Along each side of a drone battery, under its shrunk wrapping and two tight straps, thin balance wires need protection from pressure; that takes 4,000 covers a year, the same for left and right. From the front edge at mid-height, with x aft, the side is 190 mm long and 67.5 mm high, and the wrapping cuts across its upper front corner from 24.75 mm up at x = 0 to 33.75 at x = 15. Up to five wires, 1.1 mm thick, run forward within 3 mm of mid-height and turn inward behind x = 3.5, coming from solder points at x = 21.25, 111.25 and 156.25, 11.25 mm up, and at x = 43.75 and 133.75, 11.25 mm down.

The straps must press on something other than the wires, so the cover has to be thicker than they are and open where they lie. Self-adhesive foam of 1.5 mm stands 0.4 mm above a 1.1 mm wire before the straps squeeze it.

Die cutting makes the outline and all openings in one stroke, and the sheet's own adhesive holds the cover in place.

A slot 7 mm wide runs along mid-height from x = 3.5 to the last solder point and takes five wires side by side. From it, five short upright slots, 8 mm wide, reach up or down over the solder points. All five are cut in every piece, so one die serves both sides, with the sheet turned over for one of them, even where a wire is absent.

The cover is 64.5 mm high, 1.5 mm short of the side at top and bottom, which lets the wrapping round the corners. Its upper front corner follows the wrapping's slope.

CAD program (FreeCAD, mm):

```python
"""Side liner. Foam over the insulator; it keeps sleeve and straps off the balance wires, which lie in its slot."""

import FreeCAD as App
import Part
from FreeCAD import Vector

CELL_PITCH = 22.5
COLUMNS = 8
ROWS = 3
TAP_LANES = {0: 2.4, 4: 1.2, 6: 0, 5: -1.2, 1: -2.4}
LINER_T, LINER_SLOT, END_T, CHAMBER = 1.5, 7, 2, 8
BROW_L, BROW_DROP = 15, 9  # the sleeve shrinks down over the leads' chamber
CORE_H = ROWS * CELL_PITCH
CORE_L = END_T + CHAMBER + COLUMNS * CELL_PITCH


def rounded_plate(start, end, width, radius):
    """A plate from start to end along x, centred on y, with rounded corners."""
    plate = Part.makeBox(end - start, width, LINER_T, Vector(start, -width / 2, 0))
    corners = [e for e in plate.Edges if e.BoundBox.ZLength > LINER_T / 2]
    return plate.makeFillet(radius, corners)


def brow(x, z):
    """What the pack's upper front corner, at x and z, loses."""
    points = [
        Vector(x - BROW_L, z - 2 * BROW_DROP, 0),
        Vector(x + 2 * BROW_L, z + BROW_DROP, 0),
        Vector(x - BROW_L, z + BROW_DROP, 0),
    ]
    return Part.Face(Part.makePolygon(points + points[:1])).extrude(Vector(0, 0, LINER_T))


def tap_place(column):
    """Where a balance wire is soldered to its link, between two cells; from the liners' front edge and the pack's middle."""
    return END_T + CHAMBER + (column + 0.5) * CELL_PITCH, (-1) ** column * CELL_PITCH / 2


def tap_slot(x, y):
    """An upright slot with round ends, centred on x and y."""
    r = (LINER_SLOT + 1) / 2
    h = CELL_PITCH / 4  # from the slot's middle to the centre of each end
    a, b = Vector(x + r, y - h, 0), Vector(x + r, y + h, 0)
    c, d = Vector(x - r, y + h, 0), Vector(x - r, y - h, 0)
    wire = Part.Wire([
        Part.LineSegment(a, b).toShape(),
        Part.Arc(b, Vector(x, y + h + r, 0), c).toShape(),
        Part.LineSegment(c, d).toShape(),
        Part.Arc(d, Vector(x, y - h - r, 0), a).toShape(),
    ])
    return Part.Face(wire).extrude(Vector(0, 0, LINER_T))


def side_cover(start):
    cover = rounded_plate(start, CORE_L, CORE_H - 2 * LINER_T, 2)
    return cover.cut(brow(0, CORE_H / 2))


cover, last = side_cover(0), tap_place(max(TAP_LANES))[0]
liner = cover.cut(rounded_plate(END_T + 1.5, last, LINER_SLOT, 2))
for x, z in map(tap_place, TAP_LANES):
    liner = liner.cut(tap_slot(x - 1, z / 2))

result = liner.removeSplitter()
Part.show(result)
```
